A live aluminium tunnel slides by hand into an earthed aluminium chamber. Feet carry its weight; this part keeps its sides off the chamber walls.

- Datum: the outer face of the tunnel's side wall, 1.5 mm thick, with a 4.5 mm hole for each standoff. They sit at mid-height, 297 mm either way from the middle of the tunnel's length, two on each side.
- The chamber wall is 40 mm from the datum when the tunnel is central.
- A vented M4 × 8 pan head screw holds each standoff from inside the tunnel and enters it by 6.5 mm. The bore along the screw lets the air out of a blind hole; a plain screw would trap it and leak it slowly into the vacuum.
- The tunnel is 295 mm wide outside. It reaches 170 °C while the chamber is at 80 °C or cooler, and it must still slide. It may stand up to about 1 mm off centre.
- The free end slides along the chamber wall as the tunnel goes in.
- Load: at most 75 N along the part, the weight of tunnel and boats if the machine is tipped.
- It must insulate at 13.56 MHz, in oxygen and CF4 plasma and in vacuum.
- 160 a year.

Insulation, plasma and 170 °C together point to a ceramic. A machinable grade can be turned and tapped in the shop, so the part is a plain round pillar.

**Length:** 39 mm, which leaves 1 mm on each side of the tunnel. From 20 to 170 °C the tunnel widens by 295 × 0.000024 × 150 = 1.1 mm. The total play of 2 mm takes that up even if the chamber stays cold. Pillars of the full 40 mm would jam.

**Diameter:** 12.7 mm, which leaves 4.35 mm of ceramic round an M4 thread. At that section 75 N gives 75/114 = 0.7 MPa.

**Thread:** M4, 9 mm deep, in the end that meets the tunnel. The hole is blind and ends about 12 mm in, so 27 mm of solid ceramic remains between the live screw and the earthed wall.

**Free end:** a 1 mm chamfer, because a sharp ceramic edge would catch and chip as it slides along the wall. The end on the tunnel stays square and seats flat.

The model, in CadQuery:

```python
"""Tunnel side standoff."""

import cadquery as cq

BORE = 375
TUNNEL = 292
TUNNEL_T = 1.5
STANDOFF_D = 12.7
GAP = (BORE - TUNNEL) / 2 - TUNNEL_T
TAP_DRILL = {3: 2.5, 4: 3.3, 5: 4.2, 6: 5, 8: 6.8}
TAP_DEEP, RUN_OUT, DRILL_POINT = {3: 9, 4: 9, 5: 10.5, 8: 18}, 2, 0.3  # a blind thread's depth, the drill's way beyond it, its point in diameters


def blind_thread(d):
    """A tapped hole up from the origin, which ends in the drill's point."""
    drill = TAP_DRILL[d]
    deep = TAP_DEEP[d]
    end = deep + RUN_OUT
    return (
        cq.Workplane("XZ")
        .polyline([
            (0, 0),
            (d / 2, 0),
            (d / 2, deep),
            (drill / 2, deep),
            (drill / 2, end),
            (0, end + DRILL_POINT * drill),
        ])
        .close()
        .revolve(360, (0, 0), (0, 1))
    )


def tunnel_standoff(length):
    return (
        cq.Workplane("XY")
        .circle(STANDOFF_D / 2)
        .extrude(length)
        .faces(">Z")
        .edges()
        .chamfer(1)
        .cut(blind_thread(4))
    )


result = tunnel_standoff(GAP - 1)
```
